- Hand grip for a lab jack's drive screw. Users pull it off to use a hex key instead, and a small magnet has to hold it on.
- Datum: the end that faces the jack.
- It carries a steel bit, 4.76 mm across flats, fixed 7 mm deep on the axis.
- A flat block, 61 mm wide, comes within 0.8 mm of the datum face when the jack is lowest. Fingers still need to get round the grip.
- The axis is then 27.4 mm above the table.
- Torque: up to 1 N m in use, 3 N m from a hard hand.
- Fine setting: 17 degrees of turn must be easy to judge.
- Dark, wiped with ethanol; 1,500 a year.

Diameter is a matter of feel and room. At 38 mm, 1 N m takes 53 N at the rim and 17 degrees is 5.6 mm of movement, while 8.4 mm stays free above the table.

Aluminium 6061-T6 keeps it light for the magnet and takes black anodising. The grip is 11 mm wide with 93 fine straight teeth, so that it doesn't slip in the fingers. A hub of 22.2 mm diameter and 6 mm length holds the grip nearly 7 mm off the block and gives the lathe something to chuck on.

The bit sits in a broached hexagon, 4.81 mm across flats and 7 mm deep, whose flats carry the torque. The 4.9 mm pilot hole goes 2 mm deeper as chip room for the broach. The outer face has a shallow dish.

CAD program (CadQuery, mm):

```python
"""Knob. z = 0 is the end of the hub; the grip is at -z."""

from math import pi, radians, tan
import cadquery as cq

PLAY = 0.05
HEX = 4.76
SOCKET_DRILL = 4.9
KNOB_D, KNOB_T, HUB_D, HUB_T, HUB_CHAMFER = 38, 11, 22.2, 6, 1
DISH_D, DISH_R, DISH_DEPTH = 22.4, 2, 0.8
RIM_CHAMFER = 0.6
SERRATIONS, MODULE, FLANK = 93, 0.4, 25  # the grip's straight knurl is cut as fine teeth
BIT_IN = 7
KNOB_DRILL_DEPTH = 9  # chip room

grip_end = cq.Workplane("XY", origin=(0, 0, -HUB_T - KNOB_T))
grip = grip_end.circle(KNOB_D / 2).extrude(KNOB_T).edges("%CIRCLE").chamfer(RIM_CHAMFER)

root, mouth = (MODULE * (pi / 4 + k * tan(radians(FLANK))) for k in (-1.25, 1))
groove = (
    cq.Workplane("XY")
    .polyline([(0, mouth), (-2.25 * MODULE, root), (-2.25 * MODULE, -root), (0, -mouth)])
    .close()
    .extrude(KNOB_T)
    .val()
)
grooves = grip_end.polarArray(KNOB_D / 2, 180 / SERRATIONS, 360, SERRATIONS).eachpoint(
    lambda loc: groove.moved(loc)
)

hub = (
    cq.Workplane("XY", origin=(0, 0, -HUB_T))
    .circle(HUB_D / 2)
    .extrude(HUB_T)
    .faces(">Z")
    .edges()
    .chamfer(HUB_CHAMFER)
)

dish = (
    cq.Workplane("XY", origin=(0, 0, DISH_DEPTH - HUB_T - KNOB_T))
    .circle(DISH_D / 2)
    .extrude(-2 * DISH_R)
    .faces(">Z")
    .edges()
    .fillet(DISH_R)
)

socket = (
    cq.Workplane("XY")
    .polygon(6, HEX + PLAY, circumscribed=True)
    .extrude(-BIT_IN)
    .rotate((0, 0, 0), (0, 0, 1), 30)
)
drill = cq.Workplane("XY").circle(SOCKET_DRILL / 2).extrude(-KNOB_DRILL_DEPTH)

result = grip.cut(grooves).union(hub).cut(dish).cut(socket).cut(drill)
```
